- Job: hinge pin in the wheel suspension of a sidewalk robot. One pin carries each wishbone, and one the top of each damper.
- It passes two steel plates, each 4 mm thick with a 12 mm reamed hole. Their outer faces are 94 mm apart.
- Between them sit either two plastic bushes of 12 mm bore, one near each plate, or a damper eye 85.6 mm wide.
- Side thrust goes from the bush flanges straight into the plates.
- Worst load: 2.5 kN across the pin at one bush, when a wheel hits a kerb and its two wishbones share the load equally. Bush and plate centres are 6.7 mm apart.
- The arm swings about 12 degrees at most each way.
- Service: it is drawn out from one side only, through a 20 mm hole in a wall.
- Water, grit and salt reach it.
- 600 a year.

A plain headed pin with a clip can be pulled from one side, as the service hole demands. The head is 17 mm across and passes the 20 mm hole. The far end has a 10 mm groove, 1.25 wide, for a standard E-clip. No side thrust reaches the clip, so it only has to keep the pin in place.

The shank is 11.96, which slides through the 12 mm holes and turns in the bushes. From head to groove it measures 94.5, half a millimetre more than the plates, so the clip goes on without force.

At the kerb load the pin bends with 2,500 x 6.7 = 16.8 N m. Over a modulus of 168 mm³ that is 100 MPa, about half of what stainless 303 bears; an unequal share is to be tested. It needs no coating, which the bushes would wear off, though salt may pit it in time, and it cuts freely. Each pin is turned from bar, grooved and parted off, with a 1 mm chamfer to find the holes.

The part in FreeCAD (millimetres):

```python
"""Pivot pin."""

import FreeCAD as App
import Part
from FreeCAD import Vector

HEAD_HALF = 43
PIN_D = 12
PLATE = 4
PIVOT_GRIP = 2 * (HEAD_HALF + PLATE) + 0.5
PIN_HEAD, PIN_PLAY, CLIP = (17, 3), 0.04, (10, 1.25)  # groove to DIN 6799


def pin_profile(grip):
    r, groove = (PIN_D - PIN_PLAY) / 2, CLIP[0] / 2
    return [(0, PIN_HEAD[1]), (PIN_HEAD[0] / 2 - 0.5, PIN_HEAD[1]), (PIN_HEAD[0] / 2, PIN_HEAD[1] - 0.5), (PIN_HEAD[0] / 2, 0), (r, 0), (r, -grip), (groove, -grip),
            (groove, -grip - CLIP[1]), (r, -grip - CLIP[1]), (r, -grip - 4), (r - 1, -grip - 5), (0, -grip - 5)]


points = [Vector(x, 0, z) for x, z in pin_profile(PIVOT_GRIP)]
profile = Part.Face(Part.makePolygon(points + [points[0]]))
pin = profile.revolve(Vector(0, 0, 0), Vector(0, 0, 1), 360)

result = pin
Part.show(result)
```
